- Bearing and thrust face for a hand-turned steel feed screw, at the closed end of a steel barrel.
- The barrel's end wall is 2 mm thick with an 8 mm hole. In front of the wall the bore is 10.8 mm.
- The screw's journal is 5.97 mm in diameter. Its collar, 8.5 mm, pushes rearward on the part.
- A sliding quill comes to 1.2 mm from the wall when withdrawn.
- Behind the wall lies a washer that the part must not touch.
- Thrust: 150 N, at hand speed. No regular oiling; some fine dust.
- 1,200 a year.

Steel turning on steel without oil would gall, so this part is brass. It carries thrust on a flange and guides the journal with its bore.

The flange is 10.4 mm in diameter and 1 mm thick, which stays inside the 10.8 mm bore and 0.2 mm short of the quill. The collar presses on the ring between 6.6 and 8.5 mm: 150 N over 22 mm² is about 7 MPa, modest for brass at hand speed.

The body is 7.98 mm, a slip fit in the 8 mm hole. It is 1.9 mm long, 0.1 mm short of the wall's back, so it never touches the washer. The thrust holds it in place, and no press fit squeezes the 6 mm bore.

Free-machining brass bar gives bore, flange and body in one chucking, true to each other.

The part in CadQuery (millimetres):

```python
"""Rear bush. z = 0 is the flange's face, on which the feed screw's collar runs."""

import cadquery as cq

EDGE = 0.3                      # broken edge
SLIP = 0.02
BUSH_SEAT_D = 8
BUSH_FLANGE_D, BUSH_FLANGE_T, BUSH_L = 10.4, 1, 2.9         # shut in between the barrel's end wall and the feed screw's collar
JOURNAL_BORE = 6

result = (
    cq.Workplane("XY")
    .circle(BUSH_FLANGE_D / 2)
    .extrude(BUSH_FLANGE_T)
    .faces(">Z")
    .workplane()
    .circle((BUSH_SEAT_D - SLIP) / 2)
    .extrude(BUSH_L - BUSH_FLANGE_T)
    .faces(">Z")
    .edges()
    .chamfer(EDGE)
    .faces(">Z")
    .workplane()
    .hole(JOURNAL_BORE)
    .faces("<Z")
    .edges()
    .chamfer(EDGE)
)
```
